A small paddy robot floats on a flat foam slab. This part lifts the robot's body off the slab and adds buoyancy at the stern, where an overhanging panel weighs the float down. Origin: bow tip on the centreline, x aft, sizes in mm.

- The slab's stern edge runs from (478, ±125) to (500, ±45). The part is glued on its top.
- Rotor slots at x 155 to 375, y ±59 to ±100, must stay open.
- Side walls' inner faces are at y ±100.
- The body's seat plate, x 151 to 393 and 112 wide, must lie 10 above the slab.
- Four nylon sleeves, 8 outside, pass through at (195, ±40) and (335, ±40) and are held by a light press.
- It carries up to 20 N, always wet and in the sun.
- 20 a year.

The part has to fill a 10 mm gap, float, and keep clear of two slots. All of that is an outline, so I laser-cut it from 10 mm closed-cell foam board, which needs no tool and takes up no water.

Amidships it is 96 mm wide. That leaves 11 mm to each slot and about 4 mm of foam outside the sleeve holes. The seat plate overhangs it by 8 mm a side, which a stiff plate bears. It starts at x 127, ahead of the plate.

From x 420, well behind the slots, it widens to 199 mm, half a millimetre short of each wall, so it drops in without trimming. From x 456 it narrows to 90 mm at the stern, inside the slab's edge. That deck gives reserve buoyancy where the panel's weight comes.

The sleeve holes are 7.5 mm, so the foam grips the 8 mm sleeves while the float is handled.

The model, in build123d:

```python
"""Body pad."""

from build123d import *

SIDES = (-1, 1)  # port, starboard
FLOAT_L, FLOAT_W = 500, 250
DECK_T = 10
STERN_W, STERN_DECK_X, STERN_DECK_L = 90, 420, 36
PAD_X, PAD_W = 127, 96
WALL_T = 25
AXLE_X = 265
BOLTS = (140, 80)  # body to float
SLEEVE_HOLE = 7.5
BOLT_PLACES = [(a * BOLTS[0] / 2, b * BOLTS[1] / 2) for a in SIDES for b in SIDES]


def mirrored(port):
    """A plan from its port half."""
    return port + [(x, -y) for x, y in port[::-1] if y]


PAD_PLAN = mirrored([(PAD_X, -PAD_W / 2), (STERN_DECK_X, -PAD_W / 2), (STERN_DECK_X, WALL_T + 0.5 - FLOAT_W / 2),
                     (STERN_DECK_X + STERN_DECK_L, WALL_T + 0.5 - FLOAT_W / 2), (FLOAT_L, -STERN_W / 2)])
FLOAT_BOLTS = [(AXLE_X + x, y) for x, y in BOLT_PLACES]

with BuildPart() as pad:
    with BuildSketch():
        Polygon(*PAD_PLAN, align=None)
        with Locations(*FLOAT_BOLTS):
            Circle(SLEEVE_HOLE / 2, mode=Mode.SUBTRACT)
    extrude(amount=DECK_T)

result = pad.part
```
